- Carries a drone's camera between two side bearings and holds the pan drive below it. Datum: where tilt (x), pan (z) and roll (y) axes cross; lens toward -y.
- Hollow axles press into both sides: tail Ø2.72 at -x, Ø3.72 at +x. Bearing inner rings begin at x = ±25, the outer support at ±25.6.
- The panning, rolling camera sweeps out to x = ±20, and to 16 mm below centre.
- Pan drive, facing down from z = -18.5: two 3 × 6 × 2 flanged bearings, flanges 3 mm apart; stator bore 7.94, rotor Ø14.2; a cap of 8.4 radius on a 30° cone.
- The pan arm, which carries the camera, turns in these two bearings. Its foot lies 0.9 mm above z = -18.5 and leaves toward +y, 8.9 mm wide where it passes the drum's edge. The yoke must stop it at 25° each way.
- Fixed stop ribs 8.7 mm above the tilt axis, y = -1.5 to 3, must end tilt at -135° and 80°.
- A 2.5 mm harness of loose strands comes in through the +x axle and follows the yoke's +x arm down. One 0.8 mm strand enters the pan drive; the rest cross to the pan arm.
- Load: 3.4 N at landing. It must be stiff and light.
- 500,000 a year.

The load is small; stiffness and aligned bearings decide. I die-cast it in A380 with walls near 1 mm. The axle holes and the pan bearing bore are drilled and reamed afterwards in one jig, the two tilt holes in line, because casting alone would not line them up.

The side discs' inner faces are at x = 21.2, 1.2 mm outside the camera's sweep. Each disc is 3.5 mm thick and hollowed from outside to a 1.2 mm floor, with a full-depth boss left for the axle. A narrow raised ring touches only the bearing's inner ring.

The arms are 8 mm wide. A thin rib runs along each between two channels, which saves metal. The harness lies along one of them; the channel is about 1.9 mm wide, so the 2.5 mm bundle sinks only about 0.4 mm into it.

The pan drum is cast in one with the arms, 16.9 mm across, with a bearing tube inside the stator's bore. Its wall rises 2.2 mm round the pan arm's foot, and the ends of a 124° gap toward +y stop that arm. Each disc has a radius of 8.3 mm and passes under the stop ribs; a lug reaching 9.7 mm meets them at 80°, the arm itself at -135°.

The part in CadQuery (millimetres):

```python
"""Tilt yoke."""

import math
import cadquery as cq

CAST_WALL = 1.0
DRUM_D = 16.9
DRUM_X = 25.6
CAP_R = 8.4
PAN_WALL = 2.5
CAP_CONE = 30
NOTCH_W = 2.6
PAN_NOTCH = -55
MF63, MF74 = (3, 6, 2, 7.2, 0.6), (4, 7, 2, 8.2, 0.6)  # the second, at +x, is larger, for the whole harness to pass its axle
AXLE_STEP = 0.3
BOND = 0.02
LEAD_IN = 0.25
DRUM_FLOOR = 1.15
DRUM_TUBE = 7.9
DRUM_TUBE_TOP = 3.0
LINK_FACE = -0.9
YOKE_IN, YOKE_DISC, YOKE_HALF = 21.2, 16.6, 4
TILT_LUG_R = 9.7
PAN_Z = -18.5
# each drum's section plane, in (radius, height): height away from the link that it turns
TILT_DRUM = cq.Plane((-DRUM_X, 0, 0), (0, 0, 1), (0, -1, 0))
IDLER_DRUM = cq.Plane((DRUM_X, 0, 0), (0, 0, -1), (0, -1, 0))
PAN_DRUM = cq.Plane((0, 0, PAN_Z), (1, 0, 0), (0, 1, 0))


def slope(degrees):
    return math.tan(math.radians(degrees))


def near(x, y, z):
    return cq.selectors.NearestToPointSelector((x, y, z))


def oblong(x0, x1, y0, y1, z, radius):
    """A rectangle with round corners, at height z."""
    centre = cq.Location(cq.Vector((x0 + x1) / 2, (y0 + y1) / 2, z))
    return cq.Sketch().rect(x1 - x0, y1 - y0).vertices().fillet(radius).reset().moved(centre)


def prism(corners, half):
    """An extrusion of an (x, z) outline to both sides of the middle."""
    return cq.Workplane("XZ", origin=(0, half, 0)).polyline(corners).close().extrude(2 * half)


def turned(plane, corners, angle=360):
    """A round piece from half of its section, in (radius, height)."""
    return cq.Workplane(plane).polyline(corners).close().revolve(angle, (0, 0, 0), (0, 1, 0))


def peg(plane, start, end, d, draft=0):
    """A pin, d across at its end and thicker toward its start."""
    return turned(plane, [(0, start), (d / 2 + abs(end - start) * slope(draft), start), (d / 2, end), (0, end)])


def drum_body(height):
    rim = DRUM_D / 2 - height * slope(1)
    cone = lambda r: (r, height + (CAP_R - r) * slope(CAP_CONE))
    return turned(PAN_DRUM, [(0, 0), (DRUM_D / 2, 0), cone(rim), cone(rim - CAST_WALL - 0.1), (0, cone(rim - CAST_WALL - 0.1)[1])])


def drum_room(tube, tube_top):
    """The ring-shaped room for a motor round the bearing tube."""
    r = DRUM_D / 2 - CAST_WALL
    room = turned(PAN_DRUM, [(tube / 2, DRUM_FLOOR), (r - 0.13, DRUM_FLOOR), (r - 0.03, 6), (0, 6), (0, tube_top), (tube / 2 - 0.08, tube_top)])
    return room.faces(">Z").edges().fillet(0.15)


def drum_bore(tube_top, bearing=MF63):
    r = (bearing[1] + BOND) / 2
    return turned(PAN_DRUM, [(0, -0.01), (r + LEAD_IN, -0.01), (r + LEAD_IN, 0), (r, LEAD_IN), (r, tube_top - LEAD_IN), (r + LEAD_IN, tube_top), (0, tube_top)])


def drum(height, tube_top):
    return (
        drum_body(height)
        .union(peg(PAN_DRUM, 0, tube_top, DRUM_TUBE + 0.5))
        .cut(drum_room(DRUM_TUBE, tube_top))
        .cut(drum_bore(tube_top))
    )


def lead_notch(height, angle):
    """Lets the leads into a drum under its cap."""
    return (
        cq.Workplane("XY")
        .box(1.8, NOTCH_W, height + 1 - DRUM_FLOOR - 0.05, centered=(False, True, False))
        .translate((DRUM_D / 2 - 1.5, 0, PAN_Z - height - 1))
        .rotate((0, 0, 0), (0, 0, 1), -angle)
    )


def axle_hole(plane, bearing=MF63):
    """Its countersink leads the axle's tail in, and stops its shoulder."""
    r, face = bearing[0] / 2, -bearing[4]
    return turned(plane, [(0, LINK_FACE - 4), (r - AXLE_STEP / 2, LINK_FACE - 4), (r - AXLE_STEP / 2, face - AXLE_STEP / 2), (r, face), (0, face)])


def land(plane, bearing=MF63):
    """The ring on a link that bears on a bearing's inner ring only."""
    return peg(plane, LINK_FACE - 0.2, -bearing[4], bearing[0] + 1.1, 20)


YOKE_ARM = [(7.6, -16.3), (YOKE_IN - 0.4, -9.4), (YOKE_IN - 0.3, -5), (DRUM_X + LINK_FACE, -5), (DRUM_X + LINK_FACE - 0.1, -11), (7.6, -18.4)]
PAN_RIM = 2.2  # the pan drum's wall rises round the pan arm's foot


def yoke_recess():
    """Lightens each of the yoke's discs from outside, round the axle's boss."""
    r = YOKE_DISC / 2 - CAST_WALL
    recess = turned(IDLER_DRUM, [(2.8, LINK_FACE + 0.5), (3, LINK_FACE - 2.3), (r - 0.2, LINK_FACE - 2.3), (r, LINK_FACE + 0.5)])
    return recess.faces("<X").edges().fillet(0.4)


def yoke_rib():
    """Stiffens each arm of the yoke, just clear of the camera as it rolls and pans."""
    web = prism([(8.2, -16.6), (8.2, -14.6), (15.4, -9.6), (18, -3), (YOKE_IN + 0.5, -3), (YOKE_IN + 0.5, -10)], 2)
    web = web.edges(near(15.4, 0, -9.6)).fillet(12)
    return web.intersect(cq.Workplane("YZ").polyline([(-0.85, -17), (0.85, -17), (0.5, -2.9), (-0.5, -2.9)]).close().extrude(30))


def yoke_channels():
    """Either side of the rib; the harness lies along one."""
    floor = prism([(9, -16.6), (20.4, -11.6), (20.4, 0), (9, 0)], 4)
    side, draft = YOKE_HALF - CAST_WALL, 10 * slope(1.5)
    channel = (
        cq.Workplane("XY")
        .placeSketch(
            oblong(9.3, 20.3, 0.9, side, -8, 0.6),
            oblong(9.3 + draft, 20.3 - draft, 0.9 + draft, side - draft, -18, 0.6 - draft),
        )
        .loft(ruled=True)
        .intersect(floor)
    )
    return channel.union(channel.mirror("XZ"))


r, inner = YOKE_DISC / 2, YOKE_IN - DRUM_X

# the arm at +x, with its disc
disc = turned(IDLER_DRUM, [(0, inner - 0.3), (r, inner - 0.3), (r, LINK_FACE), (0, LINK_FACE)]).faces(">X").edges().fillet(0.4)
arm = (
    prism(YOKE_ARM, YOKE_HALF)
    .edges(near(YOKE_IN - 0.4, 0, -9.4)).fillet(3)
    .edges(near(DRUM_X + LINK_FACE - 0.1, 0, -11)).fillet(2)
)
lug_start, lug_end = YOKE_IN + 0.9, DRUM_X + LINK_FACE - 0.3
lug = (
    cq.Workplane("YZ", origin=(lug_start, 0, 0))
    .polyline([(0.5 - r, 0), (-TILT_LUG_R, 0), (0.2 - TILT_LUG_R, -1.5), (1 - r, -3)])
    .close()
    .extrude(lug_end - lug_start)
    .edges(near((lug_start + lug_end) / 2, 0.2 - TILT_LUG_R, -1.5))
    .fillet(0.6)
)  # meets the fixed stop rib
inside = prism([(0, -8.6), (YOKE_IN - 8.6 * slope(1.5), -8.6), (YOKE_IN + 12 * slope(1.5), 12), (0, 12)], 12)
arm = disc.union(arm).union(lug).cut(inside).cut(yoke_channels()).union(yoke_rib()).cut(yoke_recess())

yoke = arm.union(arm.mirror("YZ"))

# fills in under the arm at -x, where it meets the drum
yoke = yoke.union(
    cq.Workplane("XY")
    .placeSketch(oblong(-13.5, -6, -3, 3, -15.4, 1), oblong(-13.2, -6, -2.7, 2.7, -19.2, 1))
    .loft(ruled=True)
)

# the pan drum and its rim
yoke = (
    yoke.union(turned(PAN_DRUM, [(0, -PAN_RIM), (DRUM_D / 2 - 0.08, -PAN_RIM), (DRUM_D / 2, 0), (0, 0)]))
    .cut(peg(PAN_DRUM, -PAN_RIM - 2, 0, DRUM_D - 2 * CAST_WALL - 0.4, 3))
    .cut(
        turned(PAN_DRUM, [(5, -PAN_RIM - 1), (10, -PAN_RIM - 1), (10, 0), (5, 0)], 124)
        .rotate((0, 0, 0), (0, 0, 1), 90 + 124 / 2)
    )
    .cut(peg(PAN_DRUM, 0.5, 6, DRUM_D - 1))
    .union(drum(PAN_WALL, DRUM_TUBE_TOP))
    .cut(lead_notch(PAN_WALL, PAN_NOTCH))
    .cut(peg(cq.Plane((-10.6, 0, 0), (1, 0, 0), (0, -1, 0)), -21, -17.4, 2.6, 3))
)

# the axles' seats
yoke = (
    yoke.union(land(TILT_DRUM))
    .union(land(IDLER_DRUM, MF74))
    .cut(axle_hole(TILT_DRUM))
    .cut(axle_hole(IDLER_DRUM, MF74))
)

result = yoke
```
